We need a cover for the underside of a robot's base, 200 a year. It keeps fingers and loose screws away from a 48 V light board. Measure z upward from the bench.

- The base is open below: a round recess of 129 mm diameter, widened by four curved pockets. Each pocket is 20 mm wide, its middle line runs at 62 mm radius from −22° to +22° about 0°, 90°, 180° and 270°, and its ends are round.
- Four standoffs hang from the board on a 121 mm circle at 45°, 135°, 225° and 315°. They end at z = 4.4 mm, with M3 threads 6 mm deep.

Nothing may touch the bench, screw heads included. The cover carries only its own weight and a knock in handling. The room is dry. It comes off for service.

The height decides this part. Only 4.4 mm lies between standoffs and bench, and an M3 button head takes 1.65 mm of it. A 1.5 mm sheet leaves 1.25 mm of air under the heads; a 3 mm sheet would push them into the bench.

I laser cut it flat from 5052-H32 aluminium, which needs no tool and no coating in a dry room. The outline follows the recess and its four pockets with 0.5 mm of gap all round, so the pockets are closed too and the plate still drops in by hand. Four 3.4 mm holes on the 121 mm circle take the screws. An M3×6 enters the standoff by 4.5 mm, short of the thread's end. With so little load, the plate needs no bends or ribs.

The model, in OpenSCAD:

```openscad
// Bottom plate. Here z = 0 is its underside, which lies 2.9 mm above the bench.

$fn = 192;

BASE_RECESS_D = 129;
// the recess's four pockets: radius of the middle line, half its angle, width
LOBE_R = 62;
LOBE_SPREAD = 22;
LOBE_D = 20;
LIGHT_PCD = 121;
PLATE_T = 1.5;
CLEAR_3 = 3.4;  // clearance hole for M3

function polar(r, angle) = [r * cos(angle), r * sin(angle)];

// Slot of width d along an arc of radius r, from -spread to spread
module slot_arc(r, spread, d, steps = 48) {
    polygon([
        for (k = [1 : steps - 1])
            polar(r + d / 2, -spread + 2 * spread * k / steps),
        for (k = [0 : steps])
            polar(r, spread) + polar(d / 2, spread + 180 * k / steps),
        for (k = [1 : steps - 1])
            polar(r - d / 2, spread - 2 * spread * k / steps),
        for (k = [0 : steps])
            polar(r, -spread) + polar(d / 2, 180 - spread + 180 * k / steps)
    ]);
}

module lobes(grow = 0) {
    for (quarter = [0 : 90 : 270])
        rotate(quarter)
            slot_arc(LOBE_R, LOBE_SPREAD, LOBE_D + 2 * grow);
}

module light_spots() {
    for (angle = [45 : 90 : 315])
        translate(polar(LIGHT_PCD / 2, angle))
            children();
}

module bottom_plan() {
    difference() {
        union() {
            circle(r = BASE_RECESS_D / 2 - 0.5);
            lobes(-0.5);
        }
        light_spots()
            circle(d = CLEAR_3);
    }
}

linear_extrude(height = PLATE_T)
    bottom_plan();
```
